A scissor lift table has two stages. This arm belongs to the upper frame that the rams push.

- Datum: the crossing pin. On one line with it lie the roller's axle, 550 mm to one side, and the stage joint, 550 mm to the other.
- Roller: 60 mm diameter, 31 mm wide, on an M12 bolt through a 32.9 mm sleeve, which the arm clamps. It runs on a track under the deck.
- With the table down, the line of pins slopes 5.87 degrees from the track. The arm must not touch it.
- Crossing and stage joint have welded bosses, 45 mm in diameter.
- The rams' cross beam meets the arm's side 283 to 383 mm toward the stage joint. Bending peaks there, at an estimated 3.8 kN m in each of 100,000 lifts.
- Two stiffening bars, 15 x 26 x 470 mm, go inside, from 30 to 500 mm on that side. They are 26 mm wide from 190 to 340 mm, and taper to 10 mm at both ends.
- Sideways room: 50 mm.
- 1000 a year.

Bending beside the cross beam decides the section. An 80 x 40 x 6 mm S355 tube alone would work at 3.8 kN m / 22,400 mm³ = 170 N/mm², too much for welds cycled 100,000 times. With both bars inside it is 3.8 kN m / 34,500 mm³ = 110. The tube is 28 mm wide inside, so the 26 mm bars slide in. Nine 12 mm holes over each bar, in one side wall, take plug welds.

The tube is sawn, and its ends and holes are milled. At the roller the walls are opened to 33 mm for the sleeve. This fork reaches 36 mm past the axle, 6 mm clear of the roller.

The line of pins is tilted 1 degree to the tube, and the roller end is tapered. With the table down, the corner where the taper starts clears the track by about 6 mm. Without the tilt it would dig in by 1.6 mm.

Both walls are bevelled round the stage joint's hole for its boss's weld.

CAD program (FreeCAD, mm):

```python
"""Upper inner arm, drawn upside down: its foot end is the roller's, and the track under the deck lies toward -z."""

import math
import FreeCAD as App
import Part
from FreeCAD import Vector

SIDES = (-1, 1)
CLEAR = {3: 3.4, 4: 4.5, 5: 5.5, 6: 6.6, 8: 9, 10: 11, 12: 12.2}  # screw holes; M12 is a close fit
ARM_PITCH = 1100
HALF = ARM_PITCH / 2
ARM_H, ARM_W, ARM_R = 80, 40, 6
ARM_WALL = 4
HEAVY_WALL, HEAVY_R = 6, 8  # of the four arms that the rams push
FORK_W, FORK_DEPTH, FORK_TOP, FORK_R = 33, 36, 28, 6  # milled between the walls of every arm, from its foot pin
ARM_SKEW = 1  # between the pins' line and the tube
ARM_NOSE, ARM_TAPER, ARM_HEEL = 22, 80, 5  # foot end: radius, length of the cuts below and above
ARM_OVER, ARM_CHAMFER = 30, 34  # stage end
BOSS_D = 45
BOSS_BEVEL = 5  # round the heavy arms' stage bosses, which are welded through both walls and ground flush outside
DOUBLER_AT = (30, 190, 340, 500)
DOUBLERS_Z, PLUG_WELD_D, PLUG_WELD_PITCH, PLUG_WELDS = (-24.5, 24.5), 12, 55, 9


def swung(along, above, angle):
    """x and z of a place on a frame that rises toward +x at that angle."""
    c, s = math.cos(math.radians(angle)), math.sin(math.radians(angle))
    return along * c - above * s, along * s + above * c


def tangent(centre, radius, point, hand):
    """Where a line from the point touches the circle; hand 1 lies anticlockwise of the point."""
    a = math.atan2(point[1] - centre[1], point[0] - centre[0]) + hand * math.acos(radius / math.dist(centre, point))
    return centre[0] + radius * math.cos(a), centre[1] + radius * math.sin(a)


def rounded_bar(start, end, width, height, top, radius):
    """A bar along x, centred on y, with its four long edges rounded."""
    bar = Part.makeBox(end - start, width, height, Vector(start, -width / 2, top - height))
    return bar.makeFillet(radius, [e for e in bar.Edges if e.BoundBox.XLength > 1])


def arm_outline():
    """A round nose at the foot end; at the stage end, the corner further from the pin is cut off."""
    foot, end, top = swung(-HALF, 0, ARM_SKEW), HALF + ARM_OVER, ARM_H / 2
    taper, heel = (ARM_TAPER - HALF, -top), (ARM_HEEL - HALF, top)
    below, above = tangent(foot, ARM_NOSE, taper, -1), tangent(foot, ARM_NOSE, heel, 1)
    corners = [below, taper, (end - ARM_CHAMFER, -top), (end, ARM_CHAMFER - top), (end, top), heel, above]
    points = [Vector(x, -ARM_W, z) for x, z in corners]
    nose = Part.Arc(points[-1], Vector(foot[0] - ARM_NOSE, -ARM_W, foot[1]), points[0])
    return Part.Face(Part.Wire(Part.makePolygon(points).Edges + [nose.toShape()]))


PIN_HOLES = [(-HALF, 0, CLEAR[12]), (0, 0, BOSS_D), (HALF, 0, BOSS_D)]  # along the pins' line, above it, diameter


def arm(holes=(), wall=ARM_WALL, radius=ARM_R):
    """The foot end lies at -x and its track below. holes: those beside the pins'."""
    end = HALF + ARM_OVER
    tube = rounded_bar(-end, end, ARM_W, ARM_H, ARM_H / 2, radius)
    bore = rounded_bar(-end - 1, end + 1, ARM_W - 2 * wall, ARM_H - 2 * wall, ARM_H / 2 - wall, radius - wall)
    tube = tube.cut(bore)
    tube = tube.common(arm_outline().extrude(Vector(0, 2 * ARM_W, 0)))
    for along, above, d in (*PIN_HOLES, *holes):
        x, z = swung(along, above, ARM_SKEW)
        tube = tube.cut(Part.makeCylinder(d / 2, 2 * ARM_W, Vector(x, -ARM_W, z), Vector(0, 1, 0)))
    fork_end = FORK_DEPTH - HALF
    return tube.cut(rounded_bar(fork_end - ARM_H, fork_end, FORK_W, ARM_H, FORK_TOP, FORK_R))


def heavy_arm(holes=()):
    """Of thicker tube: the rams bend it hardest as the table lifts off."""
    x, z = swung(HALF, 0, ARM_SKEW)
    tube = arm(holes, HEAVY_WALL, HEAVY_R)
    sink = BOSS_D / 2 + BOSS_BEVEL
    for s in SIDES:
        tube = tube.cut(Part.makeCone(sink, 0, sink, Vector(x, s * ARM_W / 2, z), Vector(0, -s, 0)))
    return tube


PLUG_WELDS_AT = [((DOUBLER_AT[0] + DOUBLER_AT[-1]) / 2 + (k - (PLUG_WELDS - 1) / 2) * PLUG_WELD_PITCH, z) for z in DOUBLERS_Z for k in range(PLUG_WELDS)]

tube = heavy_arm()
for x, z in PLUG_WELDS_AT:
    tube = tube.cut(Part.makeCylinder(PLUG_WELD_D / 2, ARM_W / 2, Vector(x, -ARM_W / 2, z), Vector(0, 1, 0)))

result = tube.removeSplitter()
Part.show(result)
```
